Datum: the valve body's inlet face, z positive into the body.

- Job: joins the supply pipe to a backflow preventer, backs up its first check module, and lets supply water into a sensing gallery.
- Pipe side: male 3/4-14 NPT, within 40 mm of the datum.
- Body: bore 36.8 mm from z 0 to 3.2, for a 33 × 2 O-ring; thread M36 × 1.5 from z 3.2 to 9.5; gallery 38 mm across from z 9.5 to 15.
- Check module: its flat face, 33.8 mm across, sits at z 12.5. A 28 mm nose on it reaches back to z 10.5; its mouth is 25.6 mm.
- Loads: 24 bar inside at test; 1.63 kN from the module toward the pipe; spanner torque from pipe fitting.
- Water to 70 °C, outdoors.
- 20,000 a year.

The part is a pipe end, a plug and a stop in one, so it is a sand casting in phosphor bronze, turned all over its working faces. An octagon 44.5 mm across flats and 4.8 mm thick takes the spanner and lands on the body.

Behind it a 33.6 mm neck leaves the O-ring 1.6 mm, a squeeze of a fifth. The M36 thread follows, then a 33 mm nose that ends at z 12.5 against the module. Its 29.5 mm bore clears the module's 28 mm nose. The end ring, less two notches, is about 150 mm², so 1.63 kN presses on it with 11 MPa.

The notches, 6.35 mm wide, are milled through the nose where the gallery surrounds it, and feed it with supply water. Inside, a cone opens the 19 mm pipe bore to 29.5 mm over 12 mm, rather than in a step. At the pipe's tip 2 mm of wall is left under the thread: 2.4 × 9.5/2 = 11 MPa at test.

CAD program (FreeCAD, mm):

```python
"""Inlet adapter."""

import math

import FreeCAD as App
import Part
from FreeCAD import Vector

NPT_D = 26.7
NPT_TIP = 26
NPT_TAPER = 11.2
PIPE_BORE = 19
HALF, INLET_FACE = 85.5, -63.5
BORE_END = 51
ADAPTER_D = 36
OCTAGON_AF, OCTAGON_T, OCTAGON_CORNER = 44.5, 4.8, 47
ADAPTER_END = -HALF - INLET_FACE
ADAPTER_NECK, ADAPTER_THREAD_END, NOSE_D, NOSE_BORE, NOSE_CONE, NOTCH_W = 33.6, 10.4, 33, 29.5, 9, 6.35
NOSE_END = -BORE_END - INLET_FACE
BIG_GROOVE_W = 2.65


def section(*points):
    """Half the section of a round piece about z, from (diameter, z) points."""
    corners = [Vector(d / 2, 0, z) for d, z in points]
    return Part.Face(Part.makePolygon(corners + corners[:1]))


def flats(across, sides=6):
    """A long prism of spanner flats about z, with a corner toward +x."""
    radius = across / 2 / math.cos(math.pi / sides)
    angles = [2 * math.pi * i / sides for i in range(sides)]
    corners = [Vector(radius * math.cos(a), radius * math.sin(a), -60) for a in angles]
    return Part.Face(Part.makePolygon(corners + corners[:1])).extrude(Vector(0, 0, 120))


def pipe_thread(end, way):
    """The points of a 3/4 NPT male end, from its tip toward its shoulder."""
    return (NPT_TIP - 3, end), (NPT_TIP + 0.1, end + way * 1.6), (NPT_D, end + way * NPT_TAPER)


adapter = (
    section((PIPE_BORE, -3), (PIPE_BORE, ADAPTER_END + 1), (PIPE_BORE + 2, ADAPTER_END), *pipe_thread(ADAPTER_END, 1), (NPT_D, -OCTAGON_T),
            (OCTAGON_CORNER - 2, -OCTAGON_T), (OCTAGON_CORNER, 1 - OCTAGON_T), (OCTAGON_CORNER, -1), (OCTAGON_CORNER - 2, 0),
            (ADAPTER_NECK, 0), (ADAPTER_NECK, BIG_GROOVE_W), (ADAPTER_D - 1.4, BIG_GROOVE_W), (ADAPTER_D, BIG_GROOVE_W + 0.7),
            (ADAPTER_D, ADAPTER_THREAD_END - 1.5), (NOSE_D, ADAPTER_THREAD_END), (NOSE_D, NOSE_END), (NOSE_BORE, NOSE_END), (NOSE_BORE, NOSE_CONE))
    .revolve(Vector(0, 0, 0), Vector(0, 0, 1), 360)
    .common(flats(OCTAGON_AF, 8))
)

# notches that feed the sensing passage
notches = Part.makeBox(ADAPTER_D, NOTCH_W, 5, Vector(-ADAPTER_D / 2, -NOTCH_W / 2, ADAPTER_THREAD_END))
adapter = adapter.cut(notches).removeSplitter()

result = adapter
Part.show(result)
```
